- Stay that holds a robot's upright mast against leaning forward or back. Two per robot, 300 a year.
- Datum: the lower bolt's axis. The upper bolt is parallel to it, 1,412 mm higher and 277 mm further forward.
- Both are M8 and clamp the stay from one side against flat faces, which lie in one plane 16 mm from the stay's centre line.
- Each bolt runs in a steel sleeve, 12.9 mm outside and 32 mm long, which is made separately and becomes part of the stay.
- The deck is 35 mm below the lower bolt.
- If the stay is hollow, a bought ribbed plastic plug closes its upper end against splashes and reaches 10 mm in.
- Load: up to 1 kN, pull or push.
- Knocks and splashes on building sites.

The bolts are 1,439 mm apart, so buckling comes to mind first. The faces 16 mm off the centre line ask for something 32 mm across, and a tube of 32 x 1.2 mm gives a buckling load of about 13.5 kN against 1 kN. That leaves the one-sided clamping as the larger effect: 1 kN at 16 mm bends the tube with 16 Nm, or about 19 MPa, on top of 9 MPa straight along it. At the bolt holes it is less than double that, and mild steel has plenty in hand.

A wall this thin would fold under a tightened bolt, which is why the sleeves are there. The tube gets a 13 mm hole across each end, and the sleeves are welded in.

It is sawn square, 18 mm beyond each bolt, 1,475 mm in all. That leaves 11.5 mm of tube past each hole, enough for the plug's 10 mm at the top, and keeps the lower end clear of the deck. It is coated after welding.

CAD program (OpenSCAD, mm):

```openscad
// Brace, drawn upright: z runs up its centre line from the lower bolt's axis, and the bolts run along y. On the robot it leans 11 degrees forward.

$fn = 96;
eps = 0.01;

DECK_Z = 198;
CROSS_X = [93, 310, 485];
BRACE_D = 32;
BRACE_WALL = 1.2;
BRACE_END = 18;
BRACE_SLEEVE_D = 13;
BRACE_TOP = [208, 1645];
BRACE_FOOT = [CROSS_X[2], DECK_Z + 35];
BRACE_L = norm(BRACE_TOP - BRACE_FOOT);

module brace() {
    difference() {
        translate([0, 0, -BRACE_END])
            cylinder(d = BRACE_D, h = BRACE_L + 2 * BRACE_END);
        translate([0, 0, -BRACE_END - eps])
            cylinder(d = BRACE_D - 2 * BRACE_WALL, h = BRACE_L + 2 * BRACE_END + 2 * eps);
        for (z = [0, BRACE_L])
            translate([0, 0, z])
                rotate([90, 0, 0])
                    cylinder(d = BRACE_SLEEVE_D, h = 2 * BRACE_D, center = true);
    }
}

brace();
```
